A robot mower charges by driving forward until a contact on its bonnet slides under a sprung leaf on the dock. This is the contact on the mower's right side.

Datum: centre of the lower face of an M4 threaded insert under the bonnet; x forward, y to the left, z up, in mm.

- It passes upward through a slot 31 long and 2 wide, centred at x 6, y −10. The bonnet there is 13.7 above the datum at x 5, and falls forward at 37 degrees.
- The leaf is 39 wide. With the mower parked it has been lifted until it rises rearward at 52 degrees; it then bears on the contact at x 11.6, z 24.1, with up to 4 N.
- It carries 2 A to a ring terminal at the insert.
- It is wiped at every docking, and stands in rain.
- 30,000 a year.

The contact has to stand upright in a narrow slot, yet be held from below 10 mm to the side. One bend does both, so it is stamped from 1.5 mm brass strip, which conducts well and bends easily, then nickel-plated against rain and wear.

The fin is 30 mm long, leaving 0.5 mm at each end of the slot and 0.25 mm on each side. A lower edge that ran level at z 4 would come out above the falling bonnet at x 17.9, and the slot's last 3.6 mm would stand open under a nose that hangs up to 2.4 mm clear and can hook stalks. So the fin's lower edge slopes down ahead of the tab, to z −0.6, and rounds up to z 0.4 at the front, where the bonnet is at z 1.6. Its upper front corner has a 3 mm radius, placed so that the leaf's slope touches it at the required point and slides up without catching.

An 11 mm wide tab runs down from the fin and bends inward at a 1.5 mm inside radius, equal to the thickness. The foot lies flat against the insert, with a 4.6 mm hole that lets the fin be centred in its slot. The tab's section of 16.5 mm² is ample for 2 A.

The part in CadQuery (millimetres):

```python
"""Right charging blade. The fin's mid-plane is at y 0; the brief's datum is at x 141, y 10, z 133."""

import cadquery as cq

SCREW_CLEAR = 4.6
CONTACT_Y, CONTACT_T, CONTACT_SCREW, CONTACT_SEAT_Z, CONTACT_FOOT, CONTACT_BEND = 57, 1.5, (141, 47), 133, 11, 1.5
CONTACT_FIN = [(162, 132, 1), (162, 143, 3), (152, 158, 3), (136, 161, 2), (132, 157, 2), (132, 137, 1), (148, 137, 1)]  # its lower edge slopes down in front, to stay under the falling bonnet

t, radius = CONTACT_T, CONTACT_BEND
x, reach = CONTACT_SCREW[0], CONTACT_Y - CONTACT_SCREW[1]
y, z = t / 2 + radius, CONTACT_SEAT_Z + radius
top = CONTACT_FIN[-1][1] + 1

# Fin, with each corner rounded to its own radius
fin = cq.Workplane("XZ").polyline([(px, pz) for px, pz, _ in CONTACT_FIN]).close().extrude(t / 2, both=True)
for px, pz, r in CONTACT_FIN:
    fin = fin.edges(cq.selectors.NearestToPointSelector((px, 0, pz))).fillet(r)

# Bent foot, drawn from the side
foot = (
    cq.Workplane("YZ", origin=(x - CONTACT_FOOT / 2, 0, 0))
    .moveTo(-t / 2, top)
    .lineTo(-t / 2, z)
    .tangentArcPoint((y, CONTACT_SEAT_Z - t), relative=False)
    .lineTo(reach + 5, CONTACT_SEAT_Z - t)
    .lineTo(reach + 5, CONTACT_SEAT_Z)
    .lineTo(y, CONTACT_SEAT_Z)
    .tangentArcPoint((t / 2, z), relative=False)
    .lineTo(t / 2, top)
    .close()
    .extrude(CONTACT_FOOT)
    .edges("|Z and >Y")
    .fillet(2)
)

# Screw hole
screw = cq.Workplane("XY", origin=(x, reach, CONTACT_SEAT_Z - t)).circle(SCREW_CLEAR / 2).extrude(t)

result = fin.union(foot).cut(screw)
```
